- Double-acting piston of a small gripper; pushes a rocker both ways with 90 N at 8 bar.
- Datum: bore axis, y = 0 at the housing's seam.
- Housing: two facing cups, 12 mm bore, floors at y = ±11.1. The full bore starts at y = ±3.0; the seals must never leave it.
- Travel: 4.9 mm, centred on y = 0. External stops end it, so neither floor may be touched.
- Rocker: its steel toe comes from above, 6 mm wide and 4.6 mm thick with rounded flanks, and works on the bore axis. It pivots 11 mm above and leans 12.3° each way; its leg is 2.1 mm thick.
- Seals: two O-rings 9 x 1.5 mm, 60 Shore A.
- Outside switches sense a 6 x 2 mm disc magnet carried at one end.
- Greased, 5 to 60 °C; 6,000 a year.

PA6 slides well in a greased bore and takes the toe's slot and the magnet's cup straight from the mould. Lands and seal grooves are turned afterwards, so no flash crosses a seal.

The length follows from the cups: 22.2 mm between floors, less 4.9 mm of travel, leaves 17.3 mm. I use 16.7 mm, which keeps 0.3 mm at each end. The grooves sit close to the ends, behind 0.75 mm lands, so their inner edges stay 0.4 mm inside the full bore.

The heads are 11.85 mm across, with room for the nylon to swell. A 9.5 mm groove floor stretches the rings 5.6 % and squeezes them about 14 %.

A yoke 9.6 mm wide and 5 mm high joins the heads. Its slot is 6.5 by 4.85 mm; the loaded head backs the slot's end directly.

Both heads are cupped to keep the walls even. One cup holds the magnet, under a hot-staked rim.

The model, in CadQuery:

```python
"""Piston."""

from math import radians, tan
import cadquery as cq

DRAFT = 1
EDGE_R = 0.3
LEAD_IN = 0.3
PISTON_L = 16.7
PISTON_D = 11.85  # leaves room for the polyamide to swell
PISTON_HEAD_L, PISTON_LAND, PISTON_CHAMFER = 4, 0.75, 0.3
GROOVE_D, GROOVE_W = 9.5, 1.75  # the ring stays squeezed all round when the piston lies on its lands
GROOVE_Y = PISTON_L / 2 - PISTON_LAND - GROOVE_W / 2
YOKE_W, YOKE_H, YOKE_R, YOKE_SLOT_W, YOKE_SLOT_L = 9.6, 5, 0.5, 6.5, 4.85
MAGNET_H = 2
CUP_D = 6.2
CUP_DEPTH = 2.8
STAKE_D, STAKE_DEPTH, STAKE_LIP_D = 8, 0.3, 5.4  # the cup's rim is hot-staked over the magnet


def fall(depth, angle=DRAFT):
    """How far a drafted face falls away over a depth."""
    return depth * tan(radians(angle))


def piston_moulding(d):
    """Two cupped heads of diameter d on a slotted yoke, along y."""
    outer, inner, cup = PISTON_L / 2, PISTON_L / 2 - PISTON_HEAD_L, CUP_D / 2
    yoke = cq.Workplane("XY").rect(YOKE_W, 2 * inner + 0.6).extrude(YOKE_H / 2, taper=DRAFT)
    slot = cq.Sketch().rect(YOKE_SLOT_W, YOKE_SLOT_L).vertices().fillet(EDGE_R)
    window = cq.Workplane("XY").placeSketch(slot).extrude(YOKE_H / 2, taper=-DRAFT / 2)

    end_plane = cq.Workplane("ZX", origin=(0, outer, 0))
    head = (
        cq.Workplane("YZ")
        .polyline([(inner, 0), (inner + fall(d), -d), (outer, -d), (outer, d), (inner + fall(d), d)])
        .close()
        .extrude(d, both=True)
        .intersect(end_plane.circle(d / 2).extrude(-outer))
    )
    # Cup
    head = head.cut(end_plane.circle(cup).extrude(-CUP_DEPTH).faces("<Y").edges().fillet(EDGE_R))
    head = head.cut(
        cq.Workplane(
            obj=cq.Solid.makeCone(
                cup, cup + LEAD_IN, 2 * LEAD_IN, cq.Vector(0, outer - 2 * LEAD_IN, 0), cq.Vector(0, 1, 0)
            )
        )
    )

    piston = head.union(head.mirror("XZ")).union(yoke.union(yoke.mirror("XY")))
    piston = (
        piston.edges()
        .filter(
            lambda e: e.geomType() == "LINE"
            and abs(abs(e.Center().y) - inner) < 0.2
            and 1 < abs(e.Center().z) < YOKE_H
        )
        .fillet(YOKE_R)
    )
    piston = piston.cut(window.union(window.mirror("XY")))
    # Lead-in for the rocker's toe
    return (
        piston.edges()
        .filter(
            lambda e: abs(abs(e.Center().z) - YOKE_H / 2) < 0.01
            and abs(e.Center().x) < YOKE_SLOT_W / 2 + 0.1
            and abs(e.Center().y) < YOKE_SLOT_L / 2 + 0.1
        )
        .chamfer(LEAD_IN)
    )


def piston_blank():
    """The piston as turned, before the magnet goes in."""
    # Seal grooves and the lead-in of each head
    r, end, c = PISTON_D / 2, PISTON_L / 2, PISTON_CHAMFER
    turned = (
        cq.Workplane("XY")
        .moveTo(GROOVE_D / 2, GROOVE_Y)
        .rect(GROOVE_W, GROOVE_W, centered=(False, True))
        .polyline([(r - 2 * c, end + c), (r + c, end - 2 * c), (r + c, end + c)])
        .close()
        .revolve(360, (0, 0, 0), (0, 1, 0))
    )
    return piston_moulding(PISTON_D).cut(turned).cut(turned.mirror("XZ"))


# The rear cup's rim, staked down and in over the magnet
recess = cq.Workplane("ZX", origin=(0, PISTON_L / 2, 0)).circle(STAKE_D / 2).extrude(-STAKE_DEPTH)
lip = (
    cq.Workplane("ZX", origin=(0, PISTON_L / 2 - STAKE_DEPTH, 0))
    .circle(STAKE_D / 2)
    .circle(STAKE_LIP_D / 2)
    .extrude(MAGNET_H + STAKE_DEPTH - CUP_DEPTH)
)

result = piston_blank().cut(recess).union(lip)
```
